- Seals the sliding rod of an air cylinder where it leaves the front cap, and keeps dust out.
- Datum: the outer end of the cap's nose. The seat is 30 mm in diameter and 11 mm deep.
- In the seat is a groove 31.6 mm in diameter, from 3.2 to 5.7 mm deep.
- Behind the seat is a metal land with a 21 mm bore.
- The rod is 20 mm, hard and ground; it slides at 30 to 800 mm/s.
- Pressure from inside: up to 1.0 MPa, proof 1.5 MPa.
- -20 to 70 °C, lightly greased.
- It must go in and out from the nose's outer end, by hand, while the cap is off the rod.
- One per cylinder, 20,000 a year.

One polyurethane moulding does three jobs: wiping, sealing and holding itself in. TPU resists wear on the rod, and its lips are elastic enough to strip off the mould's core.

At the outer end a wiper lip of 19.2 mm free diameter presses on the rod. At the inner end a groove 4.3 mm deep separates two pressure lips, 19.2 mm on the rod and 30.8 mm in the seat. Air enters the groove and spreads them, so they press harder as pressure rises. Between the lips the bore is 20.6 mm and stays off the rod, which limits friction.

At proof pressure the air pushes outward with 1.5 x 393 = 590 N. A bead of 31.6 mm with a square outer shoulder takes this in the groove, at 7.6 MPa. The bead slopes on its inner side, so it snaps in from the front.

CAD program (build123d, mm):

```python
"""Rod packing. z = 0 is the outer face: a wiper lip there, two pressure lips at the other end, and a bead that holds it in the nose."""

from build123d import *

ROD_D = 20
EDGE = 0.3  # broken edge
PACKING_SEAT_D = 30
BEAD_GROOVE_D, BEAD_GROOVE_AT, BEAD_GROOVE_W = 31.6, 3.2, 2.5
LIP_SQUEEZE, HEEL_SQUEEZE = 0.4, 0.1  # a side
PACKING_L, PACKING_HEEL_ID, PACKING_U_H, PACKING_LIP_T = 10.8, 20.6, 4.3, 1
WIPER_GROOVE_H = 2


def section(*corners):
    """Half section about Z through corners (diameter, z), or (diameter, z, radius) where one is rounded."""
    with BuildSketch(Plane.XZ) as sketch:
        Polygon(*[(c[0] / 2, c[1]) for c in corners], align=None)
        for d, z, r in (c for c in corners if len(c) == 3):
            fillet(sketch.vertices().sort_by_distance((d / 2, z, 0))[0], r)
    return sketch.sketch


with BuildPart() as packing:
    heel, outer, lip = PACKING_SEAT_D + 2 * HEEL_SQUEEZE, PACKING_SEAT_D + 2 * LIP_SQUEEZE, ROD_D - 2 * LIP_SQUEEZE
    middle, root = (PACKING_SEAT_D + ROD_D) / 2, PACKING_L - PACKING_U_H
    bead, inner_end = BEAD_GROOVE_AT, PACKING_L - PACKING_LIP_T
    revolve(section((lip, 0), (lip + 2 * PACKING_LIP_T, 0), (PACKING_HEEL_ID + 2 * PACKING_LIP_T, WIPER_GROOVE_H),
                    (middle - PACKING_LIP_T, WIPER_GROOVE_H), (middle, 0), (PACKING_SEAT_D - EDGE, 0),
                    (PACKING_SEAT_D, bead), (BEAD_GROOVE_D, bead), (BEAD_GROOVE_D, bead + PACKING_LIP_T),
                    (heel, bead + BEAD_GROOVE_W), (heel, root), (outer, inner_end),
                    (PACKING_SEAT_D, PACKING_L), (PACKING_SEAT_D - 2 * PACKING_LIP_T, PACKING_L),
                    (middle + PACKING_LIP_T, root, EDGE), (middle - PACKING_LIP_T, root, EDGE),
                    (lip + 2 * PACKING_LIP_T, inner_end), (ROD_D + EDGE, inner_end), (lip, inner_end - PACKING_LIP_T),
                    (PACKING_HEEL_ID, root), (PACKING_HEEL_ID, WIPER_GROOVE_H)), Axis.Z)

result = packing.part
```
